Datum: the joint's axis on the mounting face; z along the harness.
- Holds a cable harness, about Ø8, where it leaves a hollow robot joint. Beyond this point the harness twists, so it must be tied here and stay on the axis.
- Mounting: two M3 screws at x 15.2, y ±15.2.
- The tie sits 38 mm from the mounting face.
- The harness comes out centred on the axis, and the way in front of it must stay open.
- The tie must not slip along the bracket.
- Load: about 10 N sideways at the tie, from the harness's own mass when the arm moves fast.
- Sits inside a closed arm; wires rub against it.
- 120 a year.

The harness needs a narrow support beside the axis, not across it. A tongue bent up from a small screwed foot gives that from one piece of sheet, with one bend. Laser cutting and a press brake need no special tool.

The tongue's face is 4 mm from the axis, half the harness's diameter, so the tied wires lie centred. It is 10 mm wide and 46 mm high. Two notches, each 1.5 mm deep and 5 mm high, sit in its edges at 38 mm and keep the tie from slipping.

The sheet is S235, 1.9 mm thick. A pull of 10 N at 38 mm gives 380 / (10 × 1.9² / 6) = 63 MPa at the root, well below yield. The foot spreads to both screws, so the bracket cannot turn.

Cut edges would wear the wires. The parts are deburred, then zinc plated.

The model, in build123d:

```python
"""Small tie bracket."""

import math
from collections import namedtuple
from build123d import *

THIN = 1.9
QUARTER = 6.35  # 1/4-20 UNC, the camera thread of ISO 1222
PITCH = {3: 0.5, 4: 0.7, 5: 0.8, 6: 1, QUARTER: 1.27, 8: 1.25, 10: 1.5, 20: 2.5}
CLEAR = {3: 3.4, 4: 4.5, 5: 5.5, 6: 6.6, QUARTER: 6.8, 8: 9, 10: 11}
UP = Rot(0, 0, 0)
Facing = namedtuple("Facing", "name z x0 x1 y0 y1 stock shoulder", defaults=(7, False))  # a shoulder stands at x0
Seat = namedtuple("Seat", "name d top floor lead at", defaults=(0, (0, 0)))
Holes = namedtuple("Holes", "name points z d depth kind through", defaults=("drill", False))  # kind: drill, flat, tap or ream
Slot = namedtuple("Slot", "name runs width top floor")


def ring(pcd, count, start=0.5):
    """Points on a pitch circle; the first lies start pitches from +x."""
    return [(pcd / 2 * math.cos(a := math.tau * (k + start) / count), pcd / 2 * math.sin(a)) for k in range(count)]


def flipped(points):
    """The same points, mirrored about the x axis."""
    return [(x, -y) for x, y in points]


class Screws(namedtuple("Screws", "pcd count m")):
    @property
    def points(self):
        return ring(self.pcd, self.count)

    def master(self, turn=0):
        """One point on the pitch circle, turn degrees from +x."""
        return ring(self.pcd, 1, turn / 360)


class Reducer(namedtuple("Reducer", "size od drum nose flange fixed out pin shaft oring")):
    """A strain wave unit along z: output face at 0, output drum to nose, fixed flange behind it."""

    @property
    def long(self):
        return self.nose + self.flange

    @property
    def dowel(self):
        return [(self.out.pcd / 2, 0)]


SIZE20 = Reducer(20, 90, 72, 17, 20, Screws(84, 12, 3), Screws(58, 8, 4), 4, 20, (24, 1.5))


class Hollow(namedtuple("Hollow", "unit can stator stack rotor seat bore bearing brake_d brake resolver flats tail_d ties tails tube bush lead_hole circlip")):
    """A built-in hollow motor along z, from the back of its reducer."""

    @property
    def wall(self):
        return STATOR_AT + self.stack + 1

    @property
    def bearing_at(self):
        return self.wall + 3

    @property
    def back(self):
        return self.bearing_at + self.bearing[2] + 1

    @property
    def long(self):
        return self.back + self.brake + self.resolver

    @property
    def leads(self):
        return (self.brake_d + self.lead_hole) / 2 + 0.5


Circlip = namedtuple("Circlip", "groove wide thick")  # grooves to DIN 472
STATOR_AT = 3
SMALL = Hollow(SIZE20, 77, 60, 24, 36, 26, 14.5, (20, 32, 7), 50, 14, 11, 18, 17.5, Screws(68.5, 4, 3), Screws(43, 4, 3), (13, 0.5), (17, 21), 7, Circlip(33.7, 1.3, 1.2))
Bracket = namedtuple("Bracket", "screw m off long notches notch")
TONGUE_WIDE, TONGUE_END = 10, 8
TONGUE_EDGES = (TONGUE_WIDE / 2, -TONGUE_WIDE / 2)
SMALL_BRACKET = Bracket(SMALL.tails.points[0], SMALL.tails.m, 4, 46, TONGUE_EDGES, (5, 3))


def bracket_holes(b):
    return [b.screw, *flipped([b.screw])]


def broken(points):
    """A profile of (r, z) in which (r, z, c) is a corner with a chamfer c."""
    out = []
    for before, (r, z, *c), after in zip(points[-1:] + points, points, points[1:] + points[:1]):
        out += [(r + (p[0] - r) * (f := c[0] / math.dist(p[:2], (r, z))), z + (p[1] - z) * f) for p in (before, after)] if c else [(r, z)]
    return out


def spun(points):
    return Solid.revolve(Face(Wire.make_polygon([(r, 0, z) for r, z in broken(points)])), 360, Axis.Z)


def band(bore, d, z0, z1, edge=0):
    """The profile of a ring, or of a disc if the bore is 0."""
    c = (edge,) if edge else ()
    return [(bore / 2, z0), (d / 2, z0, *c), (d / 2, z1, *c), (bore / 2, z1)]


def outline(points, radius=0):
    face = Face(Wire.make_polygon(points))
    face = face if face.normal_at().Z > 0 else Face(Wire.make_polygon(points[::-1]))
    return face.fillet_2d(radius, face.vertices()) if radius else face


def oblong(x0, x1, y0, y1):
    return [(x0, y0), (x1, y0), (x1, y1), (x0, y1)]


def prism(points, z0, z1, radius=0):
    return Solid.extrude(Pos(0, 0, z0) * outline(points, radius), (0, 0, z1 - z0))


def block(x0, x1, y0, y1, z0, z1, radius=0, mode=Mode.ADD):
    """Extrudes a rectangle along z in the open part."""
    extrude(Pos(0, 0, z0) * outline(oblong(x0, x1, y0, y1), radius), z1 - z0, dir=(0, 0, 1), mode=mode)


def hole_tool(holes):
    r, z, point = holes.d / 2, holes.z, math.tan(math.radians(31))
    if holes.through or holes.kind == "flat":
        return spun(band(0, holes.d, z - holes.depth, z))
    if holes.kind == "drill":
        return spun([(0, z), (r, z), (r, z - holes.depth), (0, z - holes.depth - r * point)])
    d, deep = pilot(holes)
    return spun([(0, z), (r, z), (r, z - holes.depth), (d / 2, z - holes.depth), (d / 2, z - deep), (0, z - deep - d / 2 * point)])


def pilot(holes):
    """Diameter and depth of the drill that goes before a tap or reamer."""
    if holes.kind == "tap":
        return round(holes.d - PITCH[holes.d] + 0.001, 1), holes.depth + 2 * PITCH[holes.d]
    return (holes.d - 0.2, holes.depth + 1) if holes.kind == "ream" else (holes.d, holes.depth)


def machine(cuts, side=UP):
    """Takes faces, seats, slots and holes off one side of the open part."""
    for cut in cuts:
        if isinstance(cut, Facing):
            tools = [prism(oblong(*cut[2:6]), cut.z, cut.z + cut.stock)]
        elif isinstance(cut, Seat):
            r = cut.d / 2
            mouth = [(r, cut.top - cut.lead), (r + cut.lead, cut.top)] if cut.lead else [(r, cut.top)]
            tools = [Pos(*cut.at) * spun([(0, cut.floor), (r, cut.floor), *mouth, (0, cut.top)])]
        elif isinstance(cut, Slot):
            with BuildSketch(Plane.XY.offset(cut.floor)) as slots:
                for a, b in cut.runs:
                    SlotCenterPoint((Vector(a) + Vector(b)) / 2, b, cut.width)
            tools = [Solid.extrude(face, (0, 0, cut.top - cut.floor)) for face in slots.sketch.faces()]
        else:
            tools = [Pos(*p) * hole_tool(cut) for p in cut.points]
        add([side * tool for tool in tools], mode=Mode.SUBTRACT)


def upstand(x, toward, thick, high, wide):
    """A flange bent up from a sheet on z = 0; x is its outer face, and the sheet lies toward +1 or -1 from it."""
    with BuildSketch(Plane.XZ) as side:
        with Locations((x + toward * 2 * thick, 2 * thick)):
            Circle(2 * thick)
            Circle(thick, mode=Mode.SUBTRACT)
        with Locations((x + toward * thick, thick)):
            Rectangle(2 * thick, 2 * thick, mode=Mode.INTERSECT)
        with Locations((x + toward * thick / 2, thick + high / 2)):
            Rectangle(thick, high - 2 * thick)
    extrude(side.sketch, wide / 2, both=True)


b = SMALL_BRACKET

x, y = b.screw
with BuildPart() as part:
    block(x - 4.5, x + 4.5, -y - 4.5, y + 4.5, 0, THIN, 4)
    block(b.off + 2 * THIN, x, -TONGUE_WIDE / 2, TONGUE_WIDE / 2, 0, THIN)
    upstand(b.off, 1, THIN, b.long, TONGUE_WIDE)
    machine([Holes("screws", bracket_holes(b), THIN, CLEAR[b.m], THIN, through=True)])
    with Locations(*[(b.off, aside, b.long - TONGUE_END) for aside in b.notches]):
        Box(10, *b.notch[::-1], mode=Mode.SUBTRACT)

result = part.part
```
